Each pivot of an inspection arm turns on two ball bearings, and something must hold their inner rings apart.

- The bearings are 12 x 28 x 8 mm, and their outer faces are 30 mm apart.
- Their inner rings are about 17 mm across at the face; the outer rings stay still and must not be touched.
- The space between them is a bore of 24 mm.
- Once both bearings are in, nobody can reach the part any more. The 12 mm pin is pushed through last and has to find its way.
- The pin's end screws clamp the inner rings against the part.
- Four a year.

Two bearings of 8 mm in 30 mm leave 14 mm, so that is the length. The ends are 16 mm across and bear on the inner rings only.

The blind assembly decides the rest. A plain 16 mm ring would drop 4 mm in the 24 mm bore and block the pin. I therefore leave a collar in the middle, 23.5 mm across and 6 mm wide, which lets it sink by only 0.25 mm. The hole is 12.2 mm with chamfered mouths, so the pin centres the ring as it enters. The collar stands 4 mm back from each end and cannot rub on an outer ring.

All this is one turned piece in 6061, faced to length. It carries only the clamping force and turns with the pin, so it needs neither hardness nor a coating.

The model, in CadQuery:

```python
"""Pivot spacer."""

import cadquery as cq

BEARINGS = {"6005": (25, 47, 12), "6805": (25, 37, 7), "6902": (15, 28, 7), "6001": (12, 28, 8), "688": (8, 16, 5), "626": (6, 19, 6)}
COLLAR_L, COLLAR_PLAY = 6, 0.5  # on the spacers between two bearings
PIN_RING_D = 16
PIN_CORE_D = 24
PIN_D = 12
TONGUE = 30


def spacer(outside, shaft_d, length, bore_d=0):
    """A turned ring that bears on inner rings only. One that is shut in a bore has a collar, which keeps it in line until the shaft comes."""
    edge, inside, half = min(0.3, length / 5), shaft_d / 2 + 0.1, min(COLLAR_L, length / 2) / 2
    low, rim = length / 2 - half, (bore_d - COLLAR_PLAY) / 2
    ring = cq.Workplane("XY").circle(outside / 2).extrude(length)
    if bore_d:
        collar = cq.Workplane("XY", origin=(0, 0, low)).circle(rim).extrude(2 * half).edges("%CIRCLE").chamfer(edge)
        ring = ring.union(collar)
    return (
        ring.cut(cq.Workplane("XY").circle(inside).extrude(length))
        .faces("<Z or >Z")
        .edges()
        .chamfer(edge)
    )


result = spacer(PIN_RING_D, PIN_D, TONGUE - 2 * BEARINGS["6001"][2], PIN_CORE_D)
```
